Please design the piece that fixes a small gearmotor to the frame of a classroom robot, 1,000 a year. Datum: the motor's axis, at its front face.

The motor's face is 12 × 10 mm with a round boss, 4 mm across and 0.7 high. It has two M1.6 threads, 4.5 mm either side of the axis in a plate only 1.5 mm thick, for M1.6 × 3 screws with heads 3.2 mm wide and 1.3 high. Two frame tabs, 2 mm thick, end in the same plane as that face, with holes 10 mm ahead of and behind the axis. M3 × 6 button heads, 5.7 mm wide and 1.65 high, go through them into 2 mm nuts.

The frame's underside is 5 mm above the axis. A wheel rim turns 4 mm out from the datum face, at 11.6 to 14 mm radius. The motor's torque reaches 0.045 N m and the wheel bears 1.5 N.

Motor face and tabs share one plane, so a flat plate does the job. I print it solid in PETG with the seat on the bed, which makes that plane true.

The screws set the floor. At 1.6 mm thick, an M1.6 × 3 screw enters the motor by 1.4 mm and stays inside its 1.5 mm plate. An M3 × 6 bolt passes floor, tab and nut, 5.6 mm together.

A thicker plate is stiffer, so the edges rise to 2.6 mm and the heads lie in a lengthwise recess, 4.8 mm wide with round pockets of 6.6 mm. Without the recess the M3 heads would stand 4.25 mm out and strike the rim at 4 mm; with it they end at 3.25 mm.

The plate is 26 mm long and 9.8 mm wide, which leaves 0.1 mm under the frame. A 4.3 mm hole centres the motor's boss. The torque is 45/20 = 2.3 N at each M3 bolt.

The model, in CadQuery:

```python
"""Motor bracket."""

import cadquery as cq

M3_HOLE = 3.2
PRINT_PLAY = 0.3
MOTOR_TABS_X = (5, 25)
MOTOR_TAB_SPAN = MOTOR_TABS_X[1] - MOTOR_TABS_X[0]
N20_BOSS = 4
N20_SCREW = 1.6
N20_SCREW_SPAN = 9
MOUNT_L, MOUNT_W, MOUNT_T, MOUNT_FLOOR = 26, 9.8, 2.6, 1.6
MOUNT_RECESS, MOUNT_HEAD_RECESS = 4.8, 6.6

# recess for the screw heads
recess = (
    cq.Workplane("XY", origin=(0, 0, MOUNT_FLOOR))
    .rect(MOUNT_L, MOUNT_RECESS)
    .extrude(MOUNT_T)
    .pushPoints([(-MOTOR_TAB_SPAN / 2, 0), (MOTOR_TAB_SPAN / 2, 0)])
    .circle(MOUNT_HEAD_RECESS / 2)
    .extrude(MOUNT_T)
)

bracket = (
    cq.Workplane("XY")
    .box(MOUNT_L, MOUNT_W, MOUNT_T, centered=(True, True, False))
    .cut(recess)
    .faces("<Z")
    .workplane(origin=(0, 0, 0))
    .hole(N20_BOSS + PRINT_PLAY)
    .pushPoints([(-N20_SCREW_SPAN / 2, 0), (N20_SCREW_SPAN / 2, 0)])
    .hole(N20_SCREW + 2 * 0.2)
    .pushPoints([(-MOTOR_TAB_SPAN / 2, 0), (MOTOR_TAB_SPAN / 2, 0)])
    .hole(M3_HOLE)
)

result = bracket
```
